- Clamp a load wire, 14 to 8 AWG, in the terminal of a circuit breaker, tightened from the front to 2.8 N m.
- Electricians use a flat blade or a No. 2 square bit.
- All depths are from the front face of the aluminium lug. Its 1/4-28 UNF thread is 6.5 mm long. Behind that is the wire's opening, 6.6 mm wide, with a copper strap across its back at 11 mm.
- The screw must be able to reach the strap. Backed out, it must leave the opening clear.
- It must not fall out. The case has a step 9.5 mm in front of the lug, whose edge is 3 mm above the screw's axis. Between step and lug, the roof is 4.2 mm above the axis.
- Indoor air; the terminal stays tight for years.
- Quantity: 450,000 a year.

The step and the strap set the length. To reach the strap with its 2.2 mm head still outside the lug, the screw needs at least 11 + 2.2 = 13.2 mm. To clear the wire's opening when its head meets the step, it may have at most 9.5 + 6.5 = 16 mm. I chose 14.2 mm.

The head is 7.2 mm across. Its 3.6 mm radius catches the step at 3 mm and passes under the roof at 4.2 mm.

Low-carbon steel is cold headed, which also forms the square socket; the slot is cut and the thread rolled afterwards. Zinc with yellow passivation protects it. At 2.8 N m the 5.24 mm thread root sees 16 × 2,800 / (π × 5.24³) = 99 MPa in torsion. The clamping force, 2,800 / (0.2 × 6.35) = 2,200 N, adds 102 MPa of compression. Together they act like 200 MPa, which this steel carries.

The 2.9 mm square socket ends 2.6 mm down, above the thread.

The model, in build123d:

```python
"""Lug screw. Z = 0 is the top of its head, not the lug's front face; the tip points to -Z."""

from build123d import *

SCREW_D = 6.35
SCREW_L = 14.2
SCREW_HEAD_D = 7.2
SCREW_HEAD_H = 2.2
SLOT_W = 1.2
SLOT_DEPTH = 1.3
SOCKET_W = 2.9
SOCKET_DEPTH = 2.6


def screw_profile(d=SCREW_D):
    head, rim, tip = SCREW_HEAD_D / 2, 0.6, 0.3
    return [(0, -SCREW_L), (d / 2 - tip, -SCREW_L), (d / 2, tip - SCREW_L), (d / 2, -SCREW_HEAD_H), (head, -SCREW_HEAD_H), (head, -rim), (head - rim, 0), (0, 0)]


with BuildPart() as screw:
    with BuildSketch(Plane.XZ):
        Polygon(*screw_profile(), align=None)
    revolve()
    Box(SCREW_HEAD_D, SLOT_W, 2 * SLOT_DEPTH, mode=Mode.SUBTRACT)
    Box(SOCKET_W, SOCKET_W, 2 * SOCKET_DEPTH, mode=Mode.SUBTRACT)

result = screw.part
```
